A knee damper needs a closed chamber for the oil that its rod displaces, with compressed nitrogen behind a floating piston. It hangs under the valve body.

Depths are from the valve body's lower face:
- The body has an M22 × 1 spigot, 6.5 mm long, with a 20 × 1.5 mm O-ring next to the face.
- The floating piston runs in a 20 mm bore and is 10.5 mm long. Its top rests at 9 mm, and it travels 5.1 mm down. It goes in from the top with its O-ring on: 17.5 × 1.5 mm, 6 mm below the piston's top.
- A gas charging valve, M6 × 6 with a 1 mm seal under its head, enters from below. The head and its seal take 3.5 mm.
- Everything must end within 37 mm and stay within 28 mm across, to clear the shin frame as the damper swings.
- Up to 35 bar. It is tightened from below.
- 400 a year.

Pressure asks for little: even at the mouth, where the lead-in thins the wall to 1 mm, 35 bar makes about 42 MPa. Threads and seals set the shape. It is a cup turned from 7075-T6 bar, 26 mm across and 32.5 mm long, in one piece so that only two joints can leak.

From the mouth down come a lead-in, a smooth 22.4 mm bore that squeezes the O-ring, the M22 thread, and a taper into the 20 mm bore. That bore is smaller than the thread's 21 mm core, so the floating piston's O-ring passes the thread without being cut.

The spigot's O-ring is 23 mm across, so the edge of a 22.8 mm lead-in could nick it. The lead-in therefore opens to 23.2 mm and is 0.7 mm deep, a slope of 30 degrees, with its edges rounded to 0.2 mm. Squeezed to 1.2 mm, the ring is about 1.7 mm wide and lies against the valve body's face, so its middle, about 0.9 mm down, still bears on the smooth bore.

The floor starts 27.5 mm down, 2.9 mm below the piston at the end of its travel. It is 5 mm thick, to give the gas valve's M6 thread enough turns. Two 2.5 mm blind holes in the end take a pin spanner, which needs no room at the side. They also let someone unscrew a charged cup: within two turns its seals leave their bores, and oil sprays out at up to 35 bar. So the end is laser-marked "Release gas before unscrewing", in 2 mm letters round its edge, outside the spanner holes, where whoever sets the spanner reads it.

The part in build123d (millimetres):

```python
"""Reservoir. z runs up, and z = 0 is 12.5 mm above the valve body's lower face."""

import math
from collections import namedtuple
from build123d import *

Bore = namedtuple("Bore", "at along d depth thread pitch", defaults=(0, 0))
UP = (0, 0, 1)
SIDES = (-1, 1)
CYLINDER_TAPPED = 8.5
FINE = 1
GLAND_W = 2.2
SQUEEZED = 1.2
BODY_FOOT = -12.5
RESERVOIR_D, RESERVOIR_THREAD, RESERVOIR_FLOOR, RESERVOIR_END = 26, 22, -40, -45
RESERVOIR_BORE = 20  # under the thread's core, so that the O-ring passes it
FLOAT_TOP = -21.5
GAS_VALVE_D = 6


def outline(corners, plane=Plane.XY):
    """A face through corners (u, v) or (u, v, radius)."""
    face = Face(Wire.make_polygon([c[:2] for c in corners]))
    for u, v, *radius in corners:
        if radius:
            face = face.fillet_2d(radius[0], [min(face.vertices(), key=lambda p: math.hypot(p.X - u, p.Y - v))])
    return plane * face


def half_section(points):
    """The half section of a turned piece, from (radius, z) corners."""
    return outline(points, Plane.XZ)


def drill(*holes):
    """Cuts the holes from the piece being built; threads are plain, at the major diameter."""
    for hole in holes:
        for d, depth in ((hole.d - hole.pitch, hole.depth), (hole.d, hole.thread)):
            if depth:
                add(Solid.make_cylinder(d / 2, depth, Plane(origin=hole.at, z_dir=hole.along)), mode=Mode.SUBTRACT)


def mouth(face, thread, way, land=0.0):
    """A tube's end from its face inward: a rounded lead-in, wider than the free O-ring, the ring's bore, and the fine thread."""
    r, seal, start = thread / 2, thread / 2 - 1 + SQUEEZED, face + way * (GLAND_W + land)
    return [(seal + 0.4, face, 0.2), (seal, face + way * 0.7, 0.2), (seal, start), (r, start), (r, face + way * CYLINDER_TAPPED), (r - FINE / 2, face + way * CYLINDER_TAPPED)]


RESERVOIR_SECTION = [(0, RESERVOIR_END), (RESERVOIR_D / 2 - 1.2, RESERVOIR_END), (RESERVOIR_D / 2, RESERVOIR_END + 1.2), (RESERVOIR_D / 2, BODY_FOOT - 0.3),
                     (RESERVOIR_D / 2 - 0.3, BODY_FOOT), *mouth(BODY_FOOT, RESERVOIR_THREAD, -1), ((RESERVOIR_THREAD - FINE) / 2, FLOAT_TOP - 1),
                     (RESERVOIR_BORE / 2, FLOAT_TOP - 2.2), (RESERVOIR_BORE / 2, RESERVOIR_FLOOR), (0, RESERVOIR_FLOOR)]
SPANNER_HOLES = [Bore((0, side * 8, RESERVOIR_END), UP, 2.5, 2.5) for side in SIDES]  # laser-marked round them: "Release gas before unscrewing"
GAS_TAP = Bore((0, 0, RESERVOIR_END), UP, GAS_VALVE_D, 9, 7.5, 1)

with BuildPart() as reservoir:
    revolve(half_section(RESERVOIR_SECTION), Axis.Z)
    drill(*SPANNER_HOLES, GAS_TAP)

result = reservoir.part
```
